One part is to carry the control gear of a small driverless vehicle, so that it can be wired on a bench and lowered in as a unit. x runs forward from the wheel axle, y from the centreline, heights from the floor.

- Support: two frame flanges at 148 high, from |y| = 98 to 132, with M5 threads at (−48, ±118) and (190, ±118).
- Gear: two motor drivers, 76 × 118, centred at (0, ±158), which shed heat through their bases, M4 at 85 × 36; two 134 mm mounting rails at (143, ±167), running across, M4 56 apart; a circuit board at the centre on six M3 studs.
- A tow mechanism rises through this level from x = 75 forward, within |y| = 95.
- Wheel guards stand to 155, outside |y| = 224, within |x| = 35. The battery begins at x = −68.
- Motor cables pass down at (73, ±158); their plugs are 18 × 16.
- A hand may press 100 N at the outer edge. 200 a year.

The drivers need somewhere to put their heat, and everything else needs threads. A flat 5 mm sheet of 5052 does both: it spreads the heat and gives M4 screws seven turns without nuts. Laser cutting makes the outline and the jig takes care of drilling and tapping.

The plate runs from x = −58 to 200 and is 468 wide, just enough for the rails. From x = 56 forward it forks, with a 200 mm gap, so it can be lowered past the tow mechanism. Its rear outer corners are cut back to |y| = 220 up to x = 45, which clears the wheel guards.

Outside the flanges it overhangs by 102 mm. A 100 N push at the edge gives 10 N m. At a front corner one screw takes nearly all of it, pulling with 730 N at 14 mm inside the flange's edge, and only about 28 mm of the sheet's length bends there. That makes nearly 90 MPa, and 5052-H32 yields at 160 or more, so it holds.

Each cable hole is 28 mm. The plug's diagonal is 24, so it passes without being taken apart, and a split grommet can close the hole afterwards.

CAD program (CadQuery, mm):

```python
"""Electrical plate. Its underside is z = 0 and lies on the flanges, 148 above the floor."""

import cadquery as cq

WALL_SCREW_Y = 118
BATTERY_X = -190
TRAY_T, TRAY_BACK, TRAY_MID, TRAY_FRONT, TRAY_W, TRAY_GAP, TRAY_REAR_SCREW = 5, -58, 56, 200, 468, 200, 48
TRAY_NOTCH = (45, 220)  # the wheel guards rise past the plate behind and outside this corner
TRAY_SCREWS = [(x, side * WALL_SCREW_Y) for x in (-TRAY_REAR_SCREW, -BATTERY_X) for side in (-1, 1)]
DRIVER_Y = 158
DRIVER_SCREWS = (85, 36)
GROMMET_X = 73
GROMMET_HOLE = 28
RAIL_X = 143
RAIL_Y = 167
RAIL_SCREWS = 56
BOARD_SCREWS = [(side * x, y) for x, y in ((44, -69), (30, 0), (44, 69)) for side in (-1, 1)]
SIDES = (-1, 1)  # right, left
CLEARANCE = {3: 3.4, 4: 4.5, 5: 5.5, 6: 6.6, 8: 9, 10: 11}


def grid(dx, dy, x=0, y=0):
    """The four corners of a rectangle of holes."""
    return [(x + i * dx / 2, y + j * dy / 2) for i in SIDES for j in SIDES]


DRIVER_HOLES = [hole for side in SIDES for hole in grid(*DRIVER_SCREWS, 0, side * DRIVER_Y)]
RAIL_HOLES = [(RAIL_X, side * RAIL_Y + end * RAIL_SCREWS / 2) for side in SIDES for end in SIDES]
GROMMETS = [(GROMMET_X, side * DRIVER_Y) for side in SIDES]
TRAY_TAPS = {3: BOARD_SCREWS, 4: DRIVER_HOLES + RAIL_HOLES}

left = [
    (TRAY_MID, TRAY_GAP / 2),  # it forks round the tow mechanism
    (TRAY_FRONT, TRAY_GAP / 2),
    (TRAY_FRONT, TRAY_W / 2),
    (TRAY_NOTCH[0], TRAY_W / 2),
    TRAY_NOTCH,
    (TRAY_BACK, TRAY_NOTCH[1]),
]
right = [(x, -y) for x, y in reversed(left)]

plate = (
    cq.Workplane("XY")
    .polyline(left + right)
    .close()
    .extrude(TRAY_T)
    .edges("|Z")
    .fillet(3)
    .faces(">Z")
    .workplane(origin=(0, 0, 0))
    .pushPoints(TRAY_SCREWS)
    .hole(CLEARANCE[5])
    .pushPoints(GROMMETS)
    .hole(GROMMET_HOLE)
)
for thread, holes in TRAY_TAPS.items():
    plate = plate.pushPoints(holes).hole(thread)

result = plate
```
